Through this part 30 A passes from a spring clip inside a sealed fuse chamber to a plug outside, whose socket takes a 4 mm pin. Taking the clip's underside as zero and counting outward, the plastic wall has a 4.5 mm hole up to a ledge at 3.4 and a 6.1 recess from there to 5.0; the plug's nose comes as near as 5.5, and the pin must end at 16. The plug's own O-ring seals the bore outside the wall, so the pin needn't be tight in its hole. The clip is 0.5 thick with a 3.2 hole and a 5.4 dish that leaves room for a low head, drawing the fuse pulls the clip away from the wall with up to 20 N, and the yearly need is 200,000, for use at up to 85 °C.

Current and volume point to copper, cold-headed from wire: turning it from 6 mm bar would cut away about half the metal. It is tinned against corrosion.

- **Pin:** 4 mm across, 12.6 mm², so 2.4 A/mm² at 30 A. The tip is rounded by 1 mm to enter the socket.
- **Collar:** 6 mm across and 1.4 thick, flush with the recess at 5.0 and clear of the plug's nose. It bears on about 12 mm² of ledge, so 20 N gives under 2 MPa.
- **Shank:** 4.4 mm across and 3.6 long in a 3.4 wall, which leaves 0.2 of float.
- **Tail:** 3.2 mm across with a 2 mm bore, so that it rolls over easily into a 4.6 head. It clamps the clip on the shank's own shoulder, and no plastic can creep in the electrical joint.

The part in build123d (millimetres):

```python
"""Pin contact."""

from build123d import *

BORE_L = 23
PIN_D = 4
PIN_SETBACK = 12
CHAMBER_FLOOR = 28.5
CLIP_T = 0.5
DISH_H = 0.5
SHANK_D = 4.4
TAIL_D, TAIL_BORE, CLINCH_D, CLINCH_H, CLINCH_R = 3.2, 2, 4.6, 0.7, 0.5
PIN_COLLAR_D, PIN_COLLAR_H, PIN_TIP_R = 6, 1.4, 1
PIN_Z = CHAMBER_FLOOR - DISH_H
PIN_L = PIN_Z - PIN_SETBACK
PIN_SHANK_L = PIN_Z - BORE_L - PIN_COLLAR_H


def riveted_shank(length):
    """A shank through the housing's wall, and a hollow tail that is rolled over the clip."""
    with BuildPart() as shank:
        with BuildSketch():
            Circle(SHANK_D / 2)
        extrude(amount=length)
        for d, z, h in ((TAIL_D, 0, CLIP_T), (CLINCH_D, -CLIP_T, CLINCH_H)):
            with BuildSketch(Plane.XY.offset(z)):
                Circle(d / 2)
                Circle(TAIL_BORE / 2, mode=Mode.SUBTRACT)
            extrude(amount=-h)
        fillet(shank.edges().group_by(Axis.Z)[0], CLINCH_R)
    return shank.part


with BuildPart() as pin:
    add(riveted_shank(PIN_SHANK_L))
    with BuildSketch(Plane.XY.offset(PIN_SHANK_L)):
        Circle(PIN_COLLAR_D / 2)
    extrude(amount=PIN_COLLAR_H)
    with BuildSketch():
        Circle(PIN_D / 2)
    extrude(amount=PIN_L)
    fillet(pin.edges().sort_by(Axis.Z)[-1], PIN_TIP_R)

result = pin.part
```
